- Keeps a small motor from being knocked out of the bottom of its cap on a toy quadcopter's arm, and guides its leads.
- Datum: motor axis and the cap's lower face, millimetres.
- The can is 7.0 across and reaches 8.5 below the face. The cap is 9.4 across.
- On two opposite sides the cap has ramps that stand 5.5 from the axis. Their catch faces lie 6.0 above the datum, where they are 2.0 wide; they widen to 2.6 at the face.
- Two 0.65 leads leave the motor's lower end, bend at a radius of 2 or more, and must rise into a 1.8 wide channel in the arm, at right angles to the ramps. The arm is 4 wide.
- The floor is 20 below the face; stay at least 6 clear of it.
- Peak load: 8.4 N downward in a fall.
- The motor gives off about 1 W in a hover.
- 800,000 a year, fitted without tools.

At 800,000 a year and with no tools allowed, a snap-on PP moulding is the natural answer.

Two loops, 4.8 wide and 1.1 thick, ride over the ramps and drop behind them. Draft opens them to 5.11 from the axis at the bar, so each spreads by 0.39 over a free length of 6.2, a strain of 1.5 x 1.1 x 0.39 / 6.2² = 1.7%, which PP takes easily. In a fall the four legs of the loops, 0.85 x 1.1 each, carry 8.4 N at about 2 MPa.

Inside, a ledge with a 5.4 hole holds the can by its rim. Below it, 3.1 of height lets the leads turn. They rise through a chute on the side toward the arm, 2.2 wide inside. The bottom ends 12.5 below the cap's face, so 7.5 stays free above the floor.

Three windows, 2.8 x 6.4, let air reach the can. Slides form them; the eyes of the loops come from the lower mould half, with 3° where steel shuts on steel.

The model, in build123d:

```python
"""Motor cup. The z axis is the motor's, with z = 0 on the floor: the cap's lower face lies at ARM_Z. The arm runs toward -x."""

from build123d import *

DRAFT, WALL, LEAD_IN, INSIDE_R = 0.6, 1, 0.3, 0.3
SHUT_OFF = 3  # draft where one half of a mould slides shut on the other
ARM_W = 4
ARM_Z = 20
CAP_D = 9.4
CAP_TOP = 28.5
LUG_TOP = 26
CUP_Z, CUP_FLOOR, CUP_DRAFT, CUP_BORE, CUP_R, SEAT_D = 7.5, 0.9, 1.2, 7.4, 0.8, 5.4
WINDOW_W, WINDOW_H, WINDOW_Z, WINDOW_TURNS = 2.8, 6.4, 14.2, (-90, 0, 90)
CHUTE_OUT, CHUTE_WALL = 6.7, 0.9  # the way of the leads up to the arm
LOOP_W, LOOP_IN, LOOP_T, LOOP_FOOT, LOOP_BAR, LOOP_PLAY = 4.8, 5.05, 1.1, 18.3, 1.4, 0.2
LOOP_EYE = 3.1  # its width at the cup's rim
MOTOR_L = 16
MOTOR_Z = CAP_TOP - WALL - MOTOR_L
BASE = (Align.CENTER, Align.CENTER, Align.MIN)
HANG = (Align.CENTER, Align.CENTER, Align.MAX)


def level(z):
    return Plane.XY.offset(z)


def cup_room():
    """What the cup holds: the motor on its ledge, and its leads, which pass under it and up the chute."""
    with BuildPart() as part:
        with BuildSketch(level(ARM_Z)):
            Circle(CUP_BORE / 2)
        extrude(amount=MOTOR_Z - ARM_Z, taper=DRAFT)
        with Locations((0, 0, ARM_Z)):
            Cone(CUP_BORE / 2 - LEAD_IN, CUP_BORE / 2 + LEAD_IN, 2 * LEAD_IN, align=HANG)
        with Locations((0, 0, CUP_Z + CUP_FLOOR)):
            Cylinder(SEAT_D / 2, MOTOR_Z - CUP_Z - CUP_FLOOR, align=BASE)
        fillet(part.edges().sort_by(Axis.Z)[0], INSIDE_R)
        with BuildPart() as way:
            with BuildSketch(level(ARM_Z)):
                RectangleRounded(CHUTE_OUT - CHUTE_WALL, ARM_W - 2 * CHUTE_WALL, 2 * INSIDE_R, align=(Align.MAX, Align.CENTER))
            extrude(amount=CUP_Z + CUP_FLOOR - ARM_Z, taper=DRAFT)
            fillet(way.edges().group_by(Axis.Z)[0], INSIDE_R)
    return part.part


def loop_eyes():
    with BuildPart() as part:
        for z, taper in ((LUG_TOP + LOOP_PLAY, SHUT_OFF), (LOOP_FOOT, -DRAFT)):
            with BuildSketch(level(ARM_Z)):
                with Locations((0, CAP_D / 2 + 1), (0, -CAP_D / 2 - 1)):
                    Rectangle(LOOP_EYE, 2)
            extrude(amount=z - ARM_Z, taper=taper)
    return part.part


def cup_window(length=CAP_D / 2):
    """A window that shows the motor's can and lets it cool."""
    with BuildPart() as part:
        with BuildSketch(Plane.YZ.offset(SEAT_D / 2 - WALL / 2)):
            with Locations((0, WINDOW_Z)):
                RectangleRounded(WINDOW_W, WINDOW_H, INSIDE_R)
        extrude(amount=length, taper=-DRAFT)
    return part.part


with BuildPart() as part:
    with BuildSketch(level(ARM_Z)):
        Circle(CAP_D / 2)
    extrude(amount=CUP_Z - ARM_Z, taper=CUP_DRAFT)
    fillet(part.edges().sort_by(Axis.Z)[0], CUP_R)
    with BuildPart() as chute:
        with BuildSketch(level(ARM_Z)):
            RectangleRounded(CHUTE_OUT, ARM_W, CHUTE_WALL, align=(Align.MAX, Align.CENTER))
        extrude(amount=CUP_Z - ARM_Z, taper=DRAFT)
        fillet(chute.edges().group_by(Axis.Z)[0], CUP_R / 2)
    # two loops that snap over the ramps of the cap
    with BuildPart():
        with BuildSketch(level(ARM_Z)):
            with Locations((0, LOOP_IN + LOOP_T / 2), (0, -LOOP_IN - LOOP_T / 2)):
                Rectangle(LOOP_W, LOOP_T)
        extrude(amount=LUG_TOP + LOOP_BAR - ARM_Z, taper=DRAFT)
        with Locations((0, 0, ARM_Z)):
            Box(LOOP_W, 2 * (LOOP_IN + LOOP_T), ARM_Z - LOOP_FOOT, align=HANG)
        add(loop_eyes(), mode=Mode.SUBTRACT)
    add(cup_room(), mode=Mode.SUBTRACT)
    with Locations(*[Rot(0, 0, turn) for turn in WINDOW_TURNS]):
        add(cup_window(), mode=Mode.SUBTRACT)

result = part.part
```
